- Carries a terminal box and a water flow switch on the outside of a stone saw's stand.
- It goes on the back of a recess: a flat steel panel 4.76 mm thick, 1210 mm long and 648 mm high, with no access from behind.
- Terminal box: body 110 x 150 mm, 70 mm deep, upright; two M6 screws 176 mm apart on its vertical centreline. Its mounting foot is 196 mm high.
- Flow switch: 140 mm long over its horizontal hose tails; two M6 screws 96 mm apart, one above the other. Its foot is 116 mm high.
- Both feet are 4 mm thick, and the screws are 12 mm long.
- Each unit weighs under 1 kg, but hoses and cables tug at them. Splashed with slurry.
- One per saw, 60 a year.

With no access behind the panel, the screws need threads of their own. The panel's 4.76 mm gives little, so a separate plate 9.53 mm thick is welded on. A 12 mm screw through a 4 mm foot enters it by 8 mm and stops short of the panel.

The plate is laser-cut S235, 360 x 230 mm, with 10 mm corners. The box sits 105 mm left of centre and the switch 110 mm right. That leaves 90 mm between the box and the nearer hose tail, room to bring a hose round.

At 230 mm high, the plate stands 17 mm beyond each end of the box's foot. The four M6 holes are the only other features.

The part in FreeCAD (millimetres):

```python
"""Service plate."""

import FreeCAD as App
import Part
from FreeCAD import Vector

T10 = 9.53


def row(count, pitch, middle=0):
    return [middle + (k - (count - 1) / 2) * pitch for k in range(count)]


def grid(firsts, seconds):
    return [(a, b) for a in firsts for b in seconds]


SERVICE_PLATE = (360, 230)
FIELD_BOX_X = -105
FLOW_SWITCH_AT = (110, 0)
SMALL_SCREWS = grid([0], row(2, 96))
JUNCTION_BOX_SCREWS = grid([0], row(2, 176))


def slab(length, width, thickness, corner):
    box = Part.makeBox(length, width, thickness, Vector(-length / 2, -width / 2, -thickness))
    uprights = [e for e in box.Edges if abs(e.CenterOfMass.z + thickness / 2) < 1e-4]
    return box.makeFillet(corner, uprights)


def holes(d, depth, places):
    return [Part.makeCylinder(d / 2, depth + 2, Vector(x, y, -depth - 1)) for x, y in places]


def about(centre, spots):
    return [(centre[0] + a, centre[1] + b) for a, b in spots]


p = slab(*SERVICE_PLATE, T10, 10)
p = p.cut(holes(6, T10, about((FIELD_BOX_X, 0), JUNCTION_BOX_SCREWS) + about(FLOW_SWITCH_AT, SMALL_SCREWS)))

result = p
Part.show(result)
```
